- The door panel of an electrical control box, in a hall with oil mist.
- Datum: the centre of the box's front, which is 450 wide x 800 mm high, with an opening of 350 x 720.
- A tube frame, 400 x 770 mm outside, is welded behind the panel and carries the seal. With the door shut, the frame's outer side is 22 mm from the box's front.
- Two weld-on hinges, 14 mm across and 80 mm long, have their axis 217 mm to the left, 7 mm off the box's front, at heights of ±325 mm. They must not stand out beyond the box's side. The door opens 170 degrees.
- Two square-key locks sit 145 mm to the right, at heights of ±220 mm. Their housings are 22 mm round with flats 20 mm apart, and must not turn.
- An M6 earth stud is welded inside, 158 mm to the left and 10 mm up.
- Load: about 8 kg with the frame, and the seal's push.
- 80 a year, without press dies.

The hinges set the width. A panel of 420 mm leaves 15 mm of the box's front at each side, and the 14 mm hinge fits into that. The height is 790 mm, 5 mm inside the box at top and bottom.

I fold the panel as a tray from 2 mm S235. The tube frame does most of the stiffening, so thicker sheet would only add weight. The edges are 21 mm deep and end 3 mm from the box. They reach far enough back for the hinges to be welded to them at 7 mm, and they shield the seal.

The tray's corners are relieved by 5 mm for folding and can stay open, because the seal runs inside them.

Each lock has a 22.5 mm hole with flats 20.2 mm apart. The flats stop the housing from turning with the key.

Laser and brake make all this without dies. The door is painted after frame, hinges and earth stud are welded on, with the stud capped so that it stays bare.

The model, in CadQuery:

```python
"""Box door."""

import cadquery as cq

LIGHT = 2
SEAL_GAP = 7
BOX_DOOR = (420, 790, 350, 720, 0)
STILE_H = 15
DOOR_EDGE = 21
DOOR_FACE = SEAL_GAP + STILE_H + LIGHT
LATCH_D = 22
LATCH_FLATS = 20
LATCH_INSET = 30
BOX_LOCKS = (-220, 220)


def channel(plane, width, height, t):
    """A U section with its back on y = 0."""
    w = width / 2
    return (
        cq.Workplane(plane)
        .moveTo(-w, height)
        .lineTo(-w, 2 * t)
        .tangentArcPoint((-w + 2 * t, 0), relative=False)
        .lineTo(w - 2 * t, 0)
        .tangentArcPoint((w, 2 * t), relative=False)
        .lineTo(w, height)
        .lineTo(w - t, height)
        .lineTo(w - t, 2 * t)
        .tangentArcPoint((w - 2 * t, t), relative=False)
        .lineTo(-w + 2 * t, t)
        .tangentArcPoint((-w + t, 2 * t), relative=False)
        .lineTo(-w + t, height)
        .close()
    )


def pan(width, length, height, t):
    """A tray on z = 0 with four edges folded up and relieved corners."""
    notch = 2 * t + 1
    sides = channel("XZ", width, height, t).extrude(length / 2 - notch, both=True)
    ends = channel("YZ", length, height, t).extrude(width / 2 - notch, both=True)
    return sides.union(ends)


def latch_x(door):
    return door[2] / 2 - LATCH_INSET


door = BOX_DOOR
latches = BOX_LOCKS

width, height, _, _, rise = door
face = cq.Workplane("XY", origin=(0, 0, DOOR_FACE))
flats = face.center(latch_x(door), 0).rect(LATCH_FLATS + 0.2, height).extrude(-LIGHT)
latch_holes = (
    face.pushPoints([(latch_x(door), v) for v in latches])
    .circle(LATCH_D / 2 + 0.25)
    .extrude(-LIGHT)
    .intersect(flats)
)

skin = (
    pan(width, height, DOOR_EDGE, LIGHT)
    .rotate((0, 0, 0), (1, 0, 0), 180)
    .translate((0, -rise, DOOR_FACE))
    .cut(latch_holes)
)

result = skin
```
